- The rotating core of a combat robot's weapon, with the motor inside; 19,200 rpm, under hard blows. Every gram counts.
- Datum: motor-end face, z = 0, on the axis. The far end is at z = 66.
- Magnet ring, 35 mm across, bonded in from z = 0 to 28.
- Ball bearings, 26 mm across, bonded in: z = 29.5 to 41.5, and z = 58 to 66. A shaft clamps their inner rings together; that force mustn't pass through the balls.
- A fixed spacer between the bearings is 22.4 mm across.
- Steel striking plates, 6.35 mm thick with 38.00 mm bores, are pressed on flush with both ends. Bars welded between them pass at 23.3 mm radius.
- The far plate has two half-round grooves, opposite each other in its bore, for 3 x 8 mm dowels that stop it turning.
- Three a year.

7075 keeps this to about 84 g; steel would be near 234 g.

Outside, 38.05 mm spigots give the plates 0.05 mm of grip. Behind each stands a 42.5 mm collar. Once the bars are welded, the plates trap both collars and the drum can't slide out. Between them the body is 39 mm.

The dowel holes are at the far end, where 4.5 mm of metal is left inside them. At the motor end the wall over the magnets is only 1.5 mm.

The pressed plates close the two seats beneath them, so these are cut 0.03 mm larger. The far bearing stands 0.15 mm clear of its shoulder, which keeps the shaft's clamp off the balls. The 23 mm lands clear the spacer by 0.3 mm, and a 33 mm hollow between them saves weight.

It is turned from both ends. The dowel holes are reamed before the far spigot is cut, while metal stands all round them.

The model, in CadQuery:

```python
"""Drum."""

import cadquery as cq

RIGHT, LEFT = -1, 1
SIDES = (RIGHT, LEFT)
LEAD_IN = 0.4
BEATER_Y, BEATER_W, BEATER_T = -31.5, 66, 6.35
BEATER_BORE = 38
BEATER_GRIP = 0.05
KEY_D = 3
KEY_L = 8
KEY_GRIP = 0.02
KEYS = [(s * BEATER_BORE / 2, 0) for s in SIDES]
DRUM_D, COLLAR_D, COLLAR_W, COLLAR_RAMP = 39, 42.5, 3, 3
CAN_D = 35
CAN_L = 28
BOND = 0.05
BEARING_D = 26
BEARING_W = 8
DOUBLE_W, BEARING_Y = 12, -2  # 3000 ZZ next to the coils: two rows of balls, since the motor end overhangs it
BEARING_BOND = 0.025  # for retaining compound that lets go without heat
SEAT_CLOSING = 0.03  # the plates' grip closes the two seats under them, which are cut larger by this
BEARING_FLOAT = 0.15  # the far bearing stands clear of its shoulder, so that the shaft's clamp misses the balls
DRUM_RELIEF_D, DRUM_BORE, DRUM_HOLLOW_D, DRUM_LAND = 31, 23, 33, 3


def drum_outline():
    """(radius, z) along the outside, from the motor end."""
    spigot = (BEATER_BORE + BEATER_GRIP) / 2
    end = [(spigot - LEAD_IN, 0), (spigot, LEAD_IN), (spigot, BEATER_T), (COLLAR_D / 2, BEATER_T), (COLLAR_D / 2, BEATER_T + COLLAR_W), (DRUM_D / 2, BEATER_T + COLLAR_W + COLLAR_RAMP)]
    return end + [(r, BEATER_W - z) for r, z in reversed(end)]


def drum_bore():
    """(radius, z) through the magnet seat, the coil relief, both bearing seats and the hollow between them, from the motor end."""
    can, seat = (CAN_D + BOND + SEAT_CLOSING) / 2, (BEARING_D + BEARING_BOND) / 2
    end_seat, land, hollow = seat + SEAT_CLOSING / 2, DRUM_BORE / 2, DRUM_HOLLOW_D / 2
    mouth, far = BEARING_Y - BEATER_Y, BEATER_W - BEARING_W - BEARING_FLOAT
    near = mouth + DOUBLE_W
    return [
        (can + 0.3, 0), (can, 0.3), (can, CAN_L), (DRUM_RELIEF_D / 2, CAN_L), (DRUM_RELIEF_D / 2, mouth),
        (seat + LEAD_IN, mouth), (seat, mouth + LEAD_IN), (seat, near), (land, near),
        (land, near + DRUM_LAND), (hollow, near + DRUM_LAND), (hollow, far - DRUM_LAND), (land, far - DRUM_LAND),
        (land, far), (end_seat, far), (end_seat, BEATER_W - LEAD_IN), (end_seat + LEAD_IN, BEATER_W),
    ]


drum = (
    cq.Workplane("XZ")
    .polyline(drum_outline() + drum_bore()[::-1])
    .close()
    .revolve(360, (0, 0, 0), (0, 1, 0))
    .copyWorkplane(cq.Workplane("XY", origin=(0, 0, BEATER_W)))
    .pushPoints(KEYS)
    .hole(KEY_D - KEY_GRIP, KEY_L)
)

result = drum
```
